We need the base of a waterproof micro servo, 50,000 a year. It closes the case, lets the lead out and carries the circuit board. Measure from the middle of its underside, X toward the motor.

- The case above is 22.8 × 12.6 mm, R1.4, and seals on a rim at Z 4.0. Its lip dips to Z 3.4 along both sides and over the lead.
- Four screws at ±9.65, ±4.55 pull from below. Heads are 2.4 × 0.65 mm and may not stand out. Each has a 1.15 × 0.3 mm O-ring.
- The lead leaves at −X, 1.4 mm up, in a soft grommet. Its neck is 5.1 × 1.9 mm and 1.4 mm long, and wants 0.15 mm of squeeze all round. Its inner flange is 6.5 mm wide and takes tugs.
- The board is 9.5 mm wide, from X −9.8 to 2.9, underside at Z 5.3, with parts beneath except at its rim.
- The motor stands upright on X 6.7 and reaches down into the base. Its can, 9 mm across with flats 7 mm apart along X, ends at Z 2.0, and its end cap, 2.6 mm across, stops at Z 1.5.

A tray with a 1.0 mm floor does most of the work. It is moulded in PBT-GF30, which hardly swells in water and so keeps its sealing rim true.

The corners are relieved by 0.7 mm to hide the screw heads, and the floor steps up over them, since only 0.3 mm of it would be left otherwise. Each O-ring sits in a seat 0.22 mm deep, so the head squeezes it by 27% and then bears on plastic.

The grommet needs support all round, so its 4.8 × 1.6 mm window is closed, in a 1.4 mm wall behind an open arch. A mould slide forms both. A trough inside lets the grommet drop in and slide outward, and the wall then stops its flange.

Four posts, 0.8 mm thick, carry the board by its rim only. The rest under the motor stands 0.25 mm clear, so that the cover always shuts. Pockets inside the rim take the case's lip.

The model, in build123d:

```python
"""Bottom cover."""

import math
from build123d import *

CASE_L, CASE_W, CASE_R = 22.8, 12.6, 1.4
DRAFT = 0.6
WALL = 1.0
BOTTOM_TOP = 4.0
SEAM = 0.5
MIDDLE_Z = BOTTOM_TOP + SEAM
LIP_INSET = 0.65
LIP_PLAY = 0.05
LEAD_IN = 0.15
LOWER_LIP_H = 1.1                   # short, so that lip and skirt fill
LOWER_LIP_Z = MIDDLE_Z - LOWER_LIP_H
MOTOR_SEAT_Z = 13.0
RIB_T, INSIDE_R, CORNER_R = 0.8, 0.25, 0.4
RELIEF_X, RELIEF_Y, RELIEF_R, RELIEF_H = 8.0, 3.0, 1.6, 0.7
ARCH_W, ARCH_TOP_W, ARCH_H, ARCH_R = 6.7, 4.6, 2.25, 0.9
WINDOW_X0, WINDOW_X1, TROUGH_X = -10.8, -9.4, -6.5      # behind the arch the grommet lies in a window that is closed all round
WINDOW_W, WINDOW_H, WINDOW_R, LEAD_Z = 4.8, 1.6, 0.75, 1.4
CLEAR = 0.25
SCREW_X, SCREW_Y = 9.65, 4.55
SCREW_D = 1.2
SCREW_HOLE, POST_R = 1.3, 1.25
LOWER_POST_R = 1.5                  # in the middle case and the base
TONGUE_X, TONGUE_Y = 7.4, 2.4       # so far the lower lip reaches into the base
SCREW_RING_SEAT = (1.95, 0.22)
END_PLAY = 0.05
OUTPUT_X, MOTOR_X = -5.4, 6.7
MOTOR = (MOTOR_X, 0)
MOTOR_D = 9
MOTOR_FLATS = 7
MOTOR_L = 11
MOTOR_CAP_D = 2.6
MOTOR_CAP_H = 0.5
SEAT_PLAY, POCKET_PLAY = 0.05, 0.13     # the second round the motor and the screws beside it
BOARD_W = 9.5
BOARD_Z = 5.3
BOARD_RESTS, BOARD_POST_L = (OUTPUT_X, 0.4), 2.2
FLANGE_W = 6.5
UP = (Align.CENTER, Align.CENTER, Align.MIN)
SCREWS = [(sx * SCREW_X, sy * SCREW_Y) for sx in (-1, 1) for sy in (-1, 1)]


def level(z):
    return Plane.XY.offset(z)


def edges_at(part, z):
    return part.edges().filter_by(lambda e: abs(e.bounding_box().min.Z - z) < 1e-4 and abs(e.bounding_box().max.Z - z) < 1e-4)


def drafted(plan, z0, z1, angle=DRAFT, end_r=0):
    """A plan drawn from z0 to z1, narrowing by its draft, with a radius round its end."""
    with BuildPart() as prism:
        with BuildSketch(level(z0)):
            add(plan)
        extrude(amount=z1 - z0)
        draft(prism.faces().filter_by(lambda f: abs(f.normal_at().Z) < 0.5), level(z0), math.copysign(angle, z1 - z0))
        if end_r:
            fillet(edges_at(prism, z1), end_r)
    return prism.part


def outline(inset=0.0):
    """The case's plan, or a line that runs inside it."""
    with BuildSketch() as plan:
        RectangleRounded(CASE_L - 2 * inset, CASE_W - 2 * inset, max(CASE_R - inset, 0.4))
    return plan.sketch


def room(inset, post_r=POST_R):
    """The plan inside a wall, with a post round each screw, and its corners rounded."""
    with BuildSketch() as plan:
        Rectangle(CASE_L - 2 * inset, CASE_W - 2 * inset)
        with Locations(*[(x + math.copysign(post_r, x), y + math.copysign(post_r, y)) for x, y in SCREWS]):
            RectangleRounded(4 * post_r, 4 * post_r, post_r, mode=Mode.SUBTRACT)
        offset(amount=-CORNER_R)
        offset(amount=CORNER_R)
    return plan.sketch


def tongues(play=0.0):
    """Where the lower lip reaches into the base: along both sides, and over the cable."""
    with BuildSketch() as plan:
        Rectangle(2 * (TONGUE_X + play), CASE_W)
        Rectangle(CASE_L, 2 * (TONGUE_Y + play), align=(Align.MAX, Align.CENTER))
    return plan.sketch


def motor_plan(play=0.0):
    with BuildSketch() as plan:
        Circle(MOTOR_D / 2 + play)
        Rectangle(MOTOR_FLATS + 2 * play, 2 * MOTOR_D, mode=Mode.INTERSECT)
    return plan.sketch


def arch():
    """The section of the cable entry."""
    with BuildSketch() as section:
        Polygon((-ARCH_W / 2, 0), (ARCH_W / 2, 0), (ARCH_TOP_W / 2, ARCH_H), (-ARCH_TOP_W / 2, ARCH_H), align=None)
        fillet(section.vertices().group_by(Axis.Y)[-1], ARCH_R)
    return section.sketch


def window(grow=0.0):
    """The section of the grommet's seat."""
    with BuildSketch() as section:
        with Locations((0, LEAD_Z)):
            RectangleRounded(WINDOW_W + 2 * grow, WINDOW_H + 2 * grow, WINDOW_R + grow)
    return section.sketch


def motor_room(play):
    """The plan round the can; the two screws beside it run in open grooves."""
    with BuildSketch() as plan:
        with Locations(MOTOR):
            add(motor_plan(play))
        for side in (-1, 1):
            SlotCenterPoint(((MOTOR_X + SCREW_X) / 2, side * SCREW_Y / 2), (SCREW_X, side * SCREW_Y), SCREW_D + 2 * play)
    return plan.sketch


with BuildPart() as cover:
    add(drafted(outline(), BOTTOM_TOP, 0))
    fillet(edges_at(cover, 0), LEAD_IN)
    # The tray
    add(drafted(room(WALL, LOWER_POST_R), BOTTOM_TOP, WALL, end_r=INSIDE_R), mode=Mode.SUBTRACT)
    # Reliefs for the screw heads; the floor steps up over them
    with BuildSketch(level(WALL)):
        with GridLocations(2 * RELIEF_X + CASE_W, 2 * RELIEF_Y + CASE_W, 2, 2):
            RectangleRounded(CASE_W + 2 * RIB_T, CASE_W + 2 * RIB_T, RELIEF_R + RIB_T)
        add(outline(LIP_INSET), mode=Mode.INTERSECT)
    extrude(amount=RELIEF_H + RIB_T - WALL)
    with BuildSketch():
        with GridLocations(2 * RELIEF_X + CASE_W, 2 * RELIEF_Y + CASE_W, 2, 2):
            RectangleRounded(CASE_W, CASE_W, RELIEF_R)
    extrude(amount=RELIEF_H, mode=Mode.SUBTRACT)
    # Cable entry: the arch leads to a window in a thickened wall, over a sill that is part of the floor
    with Locations((-CASE_L / 2 + LIP_INSET, 0, WALL)):
        Box(WINDOW_X1 + CASE_L / 2 - LIP_INSET, 2 * SCREW_Y - SCREW_HOLE, LOWER_LIP_Z - END_PLAY - WALL, align=(Align.MIN, Align.CENTER, Align.MIN))
    with BuildSketch(Plane.YZ.offset(WINDOW_X0)):
        add(arch())
    extrude(amount=-CASE_L / 2, mode=Mode.SUBTRACT)
    with BuildSketch(Plane.YZ.offset(WINDOW_X0)):
        add(window())
    extrude(amount=WINDOW_X1 - WINDOW_X0, mode=Mode.SUBTRACT)
    # The trough by which the grommet goes in from inside, with room for its flange
    with BuildSketch(Plane.YZ.offset(WINDOW_X1)):
        add(window())
        with Locations((0, LEAD_Z)):
            Rectangle(FLANGE_W + 2 * SEAT_PLAY, LOWER_LIP_Z, align=(Align.CENTER, Align.MIN))
    extrude(amount=TROUGH_X - WINDOW_X1, mode=Mode.SUBTRACT)
    # Skirt round the tongues of the middle case
    with BuildSketch(level(LOWER_LIP_Z - END_PLAY)):
        add(outline(LIP_INSET - LIP_PLAY))
        add(tongues(LEAD_IN), mode=Mode.INTERSECT)
    extrude(amount=LOWER_LIP_H, mode=Mode.SUBTRACT)
    # Posts that carry the board by its rim, clear of its parts, tied to the wall
    post_y = BOARD_W / 2 - RIB_T / 2
    with BuildSketch(mode=Mode.PRIVATE) as posts:
        with Locations(*[(x, side * post_y) for x in BOARD_RESTS for side in (-1, 1)]):
            SlotOverall(BOARD_POST_L, RIB_T)
    add([drafted(post, WALL, BOARD_Z) for post in posts.faces()])
    with Locations(*[(x, side * BOARD_W / 2, WALL) for x in BOARD_RESTS for side in (-1, 1)]):
        Box(RIB_T, WALL + 0.2, LOWER_LIP_Z - WALL - 0.1, align=UP)
    # Room for the motor's end, and a rest under it that stands clear, so that the cover always shuts
    with BuildSketch(level(RELIEF_H + RIB_T)):
        add(motor_room(POCKET_PLAY))
    extrude(amount=BOTTOM_TOP, mode=Mode.SUBTRACT)
    with Locations((*MOTOR, WALL)):
        Cylinder(MOTOR_CAP_D / 2, MOTOR_SEAT_Z - MOTOR_L - MOTOR_CAP_H - CLEAR - WALL, align=UP)
    # Screw holes with the seats of their seals
    with Locations(*[(*at, RELIEF_H) for at in SCREWS]):
        Cylinder(SCREW_HOLE / 2, BOTTOM_TOP, align=UP, mode=Mode.SUBTRACT)
        Cylinder(SCREW_RING_SEAT[0] / 2, SCREW_RING_SEAT[1], align=UP, mode=Mode.SUBTRACT)

result = cover.part
```
